- Closes the gear room of a steering servo and bolts it to the car. Datum: seam, mid-case; y toward the output.
- Below: 20 × 40.6 mm case with a 17.95 × 38.55 mm spigot, 0.8 mm high, corners cut. Four M2 screws on 15.6 × 36.2 mm reach z 4.3.
- Car: M3 screws in collars for 4.7 mm holes, 10 × 48.5 mm.
- Output, y 11.2: wheel 16.1 mm across to z 6.15; bearing 10 mm across, z 8.6 to 11.1, 202 N sideways; 6 × 0.8 mm O-ring above it on a 6 mm shaft. The horn starts at z 12.55.
- Output lug: 2.4 mm wide, reach 6.7 mm, top z 8.1. Stop it at ±95° against 1.77 N·m.
- Third wheel, y 0.8: 13.8 mm across to z 8.4. Its 3.5 mm bush goes in from z 8.85, 1.6 mm long.
- Second gear, y −7.75: within 13.5 mm across to z 6.15, pinion 4.5 mm to z 8.75, 1.506 mm pin to z 10.55.
- Dust; 3,000 a year.

Two gear axes and the output bearing must line up in one thin shell that also carries the mounting ears. I mill it from 6061-T6, with every seat cut from below in one set-up.

The room leaves at least 0.3 mm of air round the wheels, in steps: 6.5 mm high over the output wheel and 8.85 mm over the third. An arc of 7 mm radius, up to z 8.4, is the track of the lug, and its ends are the stops, so no separate stop piece is needed. The lug touches them over only about 1 mm², so they may dent and have to be tested.

The bearing seat ends at z 11.2, leaving 0.1 mm above the ring. Over it a 7.3 mm recess squeezes the O-ring by about 19 %. The roof is at 11.8 mm and the ring round the shaft at 12.4 mm, just below the horn.

The ears are 2.5 mm thick, with holes open to the ends. M2 threads 5 mm deep take the screws' 4.3 mm. The roof also has a 0.4 mm label pocket, sloping ends and six scallops round the ring.

The model, in FreeCAD:

```python
"""Top case. Origin on the seam, mid-case."""

import math
import FreeCAD as App
import Part
from FreeCAD import Vector

END_PLAY, HEAD_PLAY = 0.05, 0.1  # between the thrust faces of a stack, and above it
PIN_PRESS = 0.006
SLIP = 0.005
LEAD_IN = 0.3
CASE_W, CASE_L, CASE_CORNER = 20, 40.6, 1.2
EDGE = 0.3
SEAM_EDGE = 0.2
EAR_L, EAR_R, EAR_EDGE = 53.8, 1.8, 0.2
EAR_Z, EAR_T = 2.7, 2.5
MOUNT_PITCH, MOUNT_D, MOUNT_GAP = (10, 48.5), 4.7, 3.3  # standard servo bay, M3 screws in collars
SHELF_Z, LEDGE_Z, ROOF_Z, RING_Z = 8.2, 10.2, 11.8, 12.4
FACET = 3.2  # legs of the facets at the corners of the shelf
ROOF_X, ROOF_EDGE = 9.05, 0.45
ROOF_FOOT = [(3.8, -15.6), (ROOF_X, -8.8), (ROOF_X, 18.4), (8.25, 19.3)]  # right half, on the shelf
ROOF_RIM = [(3.8, -12.5), (ROOF_X, -7.25), (ROOF_X, 16.9), (8.45, 17.5)]  # right half, under the chamfer
LEDGE_FOOT, LEDGE_TOP = (-4.1, 17.6), (-0.4, 15.9)  # ends of the side ledges at the wall of the roof
LEDGE_SKEW, LEDGE_EDGE = 0.7, 0.25  # each end is shorter by the skew at the outer edge
RING_D, RING_EDGE, RING_HOLE = 12, 0.4, 6.4
SCALLOPS, SCALLOP_D, SCALLOP_DEPTH = 6, 2.2, 0.4
BADGE_OUTLINE = [(3, -10.7), (7, -6.9), (7, 2.8)]  # right half of the pocket
BADGE_R = 0.9
BADGE_DEPTH = 0.4
BADGE_EDGE = 0.25
STAGE_3 = (0.3, 12, 45, 0.5)
STAGE_4 = (0.4, 13, 39, 0.4)


def centres(stage):
    return stage[0] * (stage[1] + stage[2]) / 2


def wheel_of(stage):
    return stage[0], stage[2], -stage[3]


def tip_d(module, teeth, shift):
    return module * (teeth + 2 + 2 * shift)


OUTPUT_Y = 11.2
CENTRE_Y = OUTPUT_Y - centres(STAGE_4)
SIDE_Y = CENTRE_Y - centres(STAGE_3)
SIDE_PIN_HOLE = 1.5
SIDE_PIN = (SIDE_PIN_HOLE + PIN_PRESS, 8)  # 1.5 m6, ISO 8734
PIN_SEAT_Z, PIN_SINK = 10.7, 0.15  # floor of their holes in the top case, and lead-in
BUSH_D = 3.5
BUSH_FLANGE_T = 0.3
GEAR_1_Z = BUSH_FLANGE_T
PINION_1_L = 2.45
PINION_3_Z = GEAR_1_Z + PINION_1_L + END_PLAY
PINION_3_L = 5.65
BUSH_Z = PINION_3_Z + PINION_3_L + HEAD_PLAY
GEAR_CEILING_Z = BUSH_Z + BUSH_FLANGE_T
UPPER_BEARING, UPPER_BEARING_Z = (6, 10, 2.5), 8.6  # MR106, static rating 218 N; up to 202 N at stall, with the pull of the link
UPPER_SEAT_Z = UPPER_BEARING_Z + UPPER_BEARING[2] + HEAD_PLAY
O_RING_SEAT_D = 7.3
O_RING_SEAT_Z = 12.05
O_RING_LEAD = 0.2
LUG_W = 2.4
STOP_RADIUS, TRAVEL, STOP_ARC_R, STOP_ARC_Z, STOP_CORNER = 5.5, 95, 7, 8.4, 1.3
WALL, ROOM_CORNER, ROOM_R = 1, 5.2, 1.6
GEAR_ROOM_Z, GEAR_GAP = 6.5, 0.3
PINION_ROOM_D = 6.6
SCREW_PITCH = (15.6, 36.2)
SCREW_D = 2
SCREW_TAP_DRILL = 1.6
SCREW_THREAD_L = 5
SCREW_HOLE_L = 5.7
UP = Vector(0, 0, 1)


def both_halves(points):
    return points + [(-x, y) for x, y in reversed(points)]


def cut_corners(x, y, cut):
    """Right half of a rectangle with its corners cut off."""
    return [(x - cut, -y), (x, cut - y), (x, y - cut), (x - cut, y)]


def outline(points, z):
    corners = [Vector(x, y, z) for x, y in points]
    return Part.makePolygon(corners + corners[:1])


def prism(points, z, height):
    return Part.Face(outline(points, z)).extrude(Vector(0, 0, height))


def rounded_prism(half, radius, z, height):
    body = prism(both_halves(half), z, height)
    upright = [e for e in body.Edges if abs(e.Vertexes[0].Z - e.Vertexes[-1].Z) > 0.01]
    return body.makeFillet(radius, upright)


def edges_at(shape, z):
    return [e for e in shape.Edges if abs(e.CenterOfMass.z - z) < 0.01]


def inset(points, distance):
    """A convex outline, counterclockwise, with its sides moved inwards."""
    corners = [Vector(x, y, 0) for x, y in points]
    moved = []
    for i, corner in enumerate(corners):
        before = (corner - corners[i - 1]).normalize()
        after = (corners[(i + 1) % len(corners)] - corner).normalize()
        p = corner + (after - before) * (distance / before.cross(after).z)
        moved.append((p.x, p.y))
    return moved


def drilled(d, depth):
    """A blind hole along +z, with the point of a 140 degree drill."""
    point = Part.makeCone(d / 2, 0, d / 2 * math.tan(math.radians(20)), Vector(0, 0, depth))
    return Part.makeCylinder(d / 2, depth).fuse(point)


def mount_slot(x, way):
    """A screw hole of the ears, open to the end of the ear."""
    y, r, half = MOUNT_PITCH[1] / 2, MOUNT_D / 2, MOUNT_GAP / 2
    mouth = y + math.sqrt(r ** 2 - half ** 2)
    left, right = Vector(x - half, way * mouth, EAR_Z), Vector(x + half, way * mouth, EAR_Z)
    arc = Part.Arc(left, Vector(x, way * (y - r), EAR_Z), right).toShape()
    sides = Part.makePolygon([right, Vector(x + half, way * EAR_L, EAR_Z), Vector(x - half, way * EAR_L, EAR_Z), left])
    return Part.Face(Part.Wire([arc] + sides.Edges)).extrude(Vector(0, 0, EAR_T))


def ledge_ends(z):
    """Both ends of the ledges at the height z."""
    share = (z - SHELF_Z) / (LEDGE_Z - SHELF_Z)
    return [foot + share * (top - foot) for foot, top in zip(LEDGE_FOOT, LEDGE_TOP)]


def stop_arc():
    """The way of the lug about the output; its two ends are the stops."""
    turn = App.Rotation(UP, TRAVEL)
    left = turn.multVec(Vector(-LUG_W / 2, math.sqrt(STOP_ARC_R ** 2 - (LUG_W / 2) ** 2), 0))
    right = Vector(-left.x, left.y, 0)
    apex = Vector(0, -LUG_W / 2 / math.sin(math.radians(TRAVEL)), 0)
    wire = Part.Wire([
        Part.LineSegment(apex, left).toShape(),
        Part.Arc(left, Vector(0, STOP_ARC_R, 0), right).toShape(),
        Part.LineSegment(right, apex).toShape(),
    ])
    arc = Part.Face(wire).extrude(Vector(0, 0, STOP_ARC_Z))
    arc = arc.makeFillet(STOP_CORNER, [e for e in arc.Edges if abs(e.CenterOfMass.x) > STOP_RADIUS])
    return arc.translated(Vector(0, OUTPUT_Y, 0))


def ledges():
    """Along both sides of the roof, with a ramp at each end."""
    x, foot_z = CASE_W / 2, SHELF_Z - 3 * EDGE
    inner = 2 * ROOF_X - CASE_W / 2  # it starts inside the roof
    (near, far), (near_top, far_top) = ledge_ends(foot_z), ledge_ends(LEDGE_Z)
    corners = [
        Vector(x, near + LEDGE_SKEW, foot_z),
        Vector(x, far - LEDGE_SKEW, foot_z),
        Vector(x, far_top - LEDGE_SKEW, LEDGE_Z),
        Vector(x, near_top + LEDGE_SKEW, LEDGE_Z),
    ]
    side = Part.Face(Part.makePolygon(corners + corners[:1]))
    # One sweep for the skew of each end
    ledge = side.extrude(Vector(inner - x, -2 * LEDGE_SKEW, 0))
    ledge = ledge.fuse(side.extrude(Vector(inner - x, 2 * LEDGE_SKEW, 0))).removeSplitter()
    ledge = ledge.makeChamfer(LEDGE_EDGE, [e for e in ledge.Edges
                                           if e.CenterOfMass.x > x - 0.01 and e.CenterOfMass.z > SHELF_Z])
    return [ledge, ledge.mirror(Vector(0, 0, 0), Vector(1, 0, 0))]


case = prism(both_halves(cut_corners(CASE_W / 2, CASE_L / 2, CASE_CORNER)), 0, SHELF_Z)
case = case.makeChamfer(EDGE, edges_at(case, SHELF_Z))
case = case.makeChamfer(SEAM_EDGE, edges_at(case, 0))
for side in (1, -1):
    corner = Vector(side * (CASE_W / 2 - FACET), -CASE_L / 2, SHELF_Z)
    case = case.cut(Part.makeCylinder(2 * FACET, FACET, corner, Vector(side, -1, math.sqrt(2))))

ears = rounded_prism([(CASE_W / 2, -EAR_L / 2), (CASE_W / 2, EAR_L / 2)], EAR_R, EAR_Z, EAR_T)
for x in (-MOUNT_PITCH[0] / 2, MOUNT_PITCH[0] / 2):
    for way in (1, -1):
        ears = ears.cut(mount_slot(x, way))
ears = ears.makeChamfer(EAR_EDGE, edges_at(ears, EAR_Z + EAR_T))
case = case.fuse(ears).removeSplitter()

# The roof over the gears, with its sloping nose and back
foot, rim = both_halves(ROOF_FOOT), both_halves(ROOF_RIM)
roof = Part.makeLoft([outline(foot, SHELF_Z), outline(rim, ROOF_Z - ROOF_EDGE)], True, True)
case = case.fuse(roof).removeSplitter()
roof_top = Part.makeLoft([outline(rim, ROOF_Z - ROOF_EDGE), outline(inset(rim, ROOF_EDGE), ROOF_Z)], True, True)
case = case.fuse(roof_top).removeSplitter()

for ledge in ledges():
    case = case.fuse(ledge).removeSplitter()

ring = Part.Face(Part.makePolygon([
    Vector(0, OUTPUT_Y, ROOF_Z - ROOF_EDGE),
    Vector(RING_D / 2, OUTPUT_Y, ROOF_Z - ROOF_EDGE),
    Vector(RING_D / 2, OUTPUT_Y, RING_Z - RING_EDGE),
    Vector(RING_D / 2 - RING_EDGE, OUTPUT_Y, RING_Z),
    Vector(0, OUTPUT_Y, RING_Z),
    Vector(0, OUTPUT_Y, ROOF_Z - ROOF_EDGE),
])).revolve(Vector(0, OUTPUT_Y, 0), UP, 360)
case = case.fuse(ring).removeSplitter()
scallop = Part.makeCylinder(SCALLOP_D / 2, SCALLOP_DEPTH, Vector(RING_D / 2, OUTPUT_Y, RING_Z - SCALLOP_DEPTH))
for i in range(SCALLOPS):
    case = case.cut(scallop.rotated(Vector(0, OUTPUT_Y, 0), UP, 90 + i * 360 / SCALLOPS))

case = case.cut(rounded_prism(BADGE_OUTLINE, BADGE_R, ROOF_Z - BADGE_DEPTH, BADGE_DEPTH)).removeSplitter()
roof_face = max((f for f in case.Faces if abs(f.CenterOfMass.z - ROOF_Z) < 0.01), key=lambda f: f.Area)
badge_rim = min(roof_face.Wires, key=lambda w: w.BoundBox.YMax)
case = case.makeChamfer(BADGE_EDGE, badge_rim.Edges)

# Room for the gears
room = cut_corners(CASE_W / 2 - WALL, CASE_L / 2 - WALL, ROOM_CORNER)  # corners cut off for the case screws
case = case.cut(rounded_prism(room, ROOM_R, 0, GEAR_ROOM_Z))
case = case.cut(Part.makeCylinder(tip_d(*wheel_of(STAGE_4)) / 2 + GEAR_GAP, GEAR_ROOM_Z, Vector(0, OUTPUT_Y, 0)))
# Under the roof, round the third wheel and the second pinion
case = case.cut(Part.makeCylinder(tip_d(*wheel_of(STAGE_3)) / 2 + GEAR_GAP, GEAR_CEILING_Z, Vector(0, CENTRE_Y, 0)))
case = case.cut(Part.makeCylinder(PINION_ROOM_D / 2, GEAR_CEILING_Z, Vector(0, SIDE_Y, 0)))
case = case.cut(stop_arc()).removeSplitter()

# Seats of bearing, O-ring, bush and side pin
for d, top in ((UPPER_BEARING[1], UPPER_SEAT_Z), (O_RING_SEAT_D, O_RING_SEAT_Z), (RING_HOLE, RING_Z)):
    case = case.cut(Part.makeCylinder(d / 2, top, Vector(0, OUTPUT_Y, 0)))
case = case.cut(Part.makeCone(O_RING_SEAT_D / 2 + O_RING_LEAD, O_RING_SEAT_D / 2, O_RING_LEAD,
                              Vector(0, OUTPUT_Y, UPPER_SEAT_Z)))
case = case.cut(Part.makeCone(UPPER_BEARING[1] / 2 + LEAD_IN, UPPER_BEARING[1] / 2, LEAD_IN,
                              Vector(0, OUTPUT_Y, STOP_ARC_Z), UP, 180))
for y, d in ((CENTRE_Y, BUSH_D), (SIDE_Y, SIDE_PIN[0] + SLIP)):
    seat = Vector(0, y, GEAR_CEILING_Z)
    case = case.cut(Part.makeCone(d / 2 + PIN_SINK, d / 2, PIN_SINK, seat))
    case = case.cut(Part.makeCylinder(d / 2, PIN_SEAT_Z - GEAR_CEILING_Z, seat))
for x in (-SCREW_PITCH[0] / 2, SCREW_PITCH[0] / 2):
    for y in (-SCREW_PITCH[1] / 2, SCREW_PITCH[1] / 2):
        case = case.cut(Part.makeCylinder(SCREW_D / 2, SCREW_THREAD_L, Vector(x, y, 0)))
        case = case.cut(drilled(SCREW_TAP_DRILL, SCREW_HOLE_L).translated(Vector(x, y, 0)))

result = case.removeSplitter()
Part.show(result)
```
